- Two of these, face to face and 19 mm apart inside, carry a syringe that lifts a toy arm's boom. The whole box swings on a pin.
- Datum: on the syringe's axis, level with the pin.
- Pin: 4.5 mm across, 21 mm to one side of the axis.
- Syringe: barrel 17.5 mm across. Its flange is 2 mm thick with its lower face 78 mm up; the flange's ears are 13 mm wide and reach 13 mm from the axis toward each plate.
- Covers: two 3 mm boards, inner faces 10.5 mm from the axis. They take 12 mm tabs centred 11 and 58 mm up on the plain side, and 25 and 58 mm up on the pin's side, where the cover starts at 13 mm. Both end at 71 mm.
- Bottom: 3 mm board with a 12 mm tab, centred 7 mm below the datum.
- Load: 42 N along the syringe in a hard shove, shared by both plates.
- 60,000 a year.

The thrust enters at the flange and leaves at the pin. If one plate carries both, no joint lies between them, so each side is a single profile in 3 mm MDF, laser-cut.

The flange's ear sits in a slot 12.9 x 2.2 mm. The plate is 21 mm wide along the barrel but widens to 30 mm here. That leaves about 8.5 mm of board beside the slot; a straight edge would leave 4.

A lug with a 9.5 mm radius round a 4.9 mm hole reaches out to the pin. Because the pin is 21 mm off the axis, each plate's 21 N bends it: 21 x 21 = 441 N mm on a section 21 mm wide is 2.0 MPa, plus 0.3 MPa direct. MDF carries that easily.

Four tabs stand 4 mm out of the edges, 1 mm more than the covers' thickness, and a slot near the foot takes the bottom board.

The part in CadQuery (millimetres):

```python
"""Shoulder box side."""

import cadquery as cq

T = 3  # printed MDF
GRIP = 0.1  # a slot is this much shorter and narrower than its tab
PLAY = 0.3  # added to the flange's thickness for its slot, before GRIP comes off
BAND_TAB = 12
PIN_HOLE = 4.9
FLANGE_T = 2
EAR_W = 13
EYE_R = 9.5
COVER_TAB = 12
SHOULDER_LUG = 21
BOX_HALF, BOX_FOOT, BOX_SEAT, BOX_NECK, BOX_TOP, BOX_HEAD = 10.5, -11.5, 78, 71, 88, 15
BOX_BOTTOM = -8.5
OUTER_TABS, LUG_SIDE_TABS = (11, 58), (25, 58)


def both_halves(corners):
    """The corners of one half, and their images across the y axis."""
    return corners + [(-x, y) for x, y in reversed(corners)]


def tabs(places, length, reach):
    """Tabs on an edge; their round corners lead them in."""
    return (
        cq.Workplane("XY")
        .pushPoints(places)
        .rect(2 * reach, length)
        .extrude(T)
        .edges("|Z")
        .fillet(min(1.5, reach / 4))
    )


lug = SHOULDER_LUG

plate = (
    cq.Workplane("XY")
    .polyline(both_halves([(BOX_HALF, BOX_FOOT), (BOX_HALF, BOX_NECK), (BOX_HEAD, BOX_NECK + 3), (BOX_HEAD, BOX_TOP - 3.5), (BOX_HEAD - 8, BOX_TOP)]))
    .close()
    .extrude(T)
    .edges("|Z").edges("<X or >X").fillet(1)
    .edges("|Z").edges(">Y").fillet(2)
)

arm = (
    cq.Workplane("XY")
    .polyline([(BOX_HALF, BOX_FOOT), (lug, -EYE_R), (lug, EYE_R), (BOX_HALF, EYE_R)])
    .close()
    .extrude(T)
)
eye = cq.Workplane("XY").center(lug, 0).circle(EYE_R).extrude(T)
tab_places = [(-BOX_HALF, y) for y in OUTER_TABS] + [(BOX_HALF, y) for y in LUG_SIDE_TABS]

result = (
    plate
    .union(arm)
    .union(eye)
    .union(tabs(tab_places, COVER_TAB, T + 1))
    .pushPoints([(0, BOX_SEAT + FLANGE_T / 2)])
    .rect(EAR_W - GRIP, FLANGE_T + PLAY - GRIP)
    .cutThruAll()
    .pushPoints([(0, BOX_BOTTOM + T / 2)])
    .rect(BAND_TAB - GRIP, T - GRIP)
    .cutThruAll()
    .pushPoints([(lug, 0)])
    .circle(PIN_HOLE / 2)
    .cutThruAll()
)
```
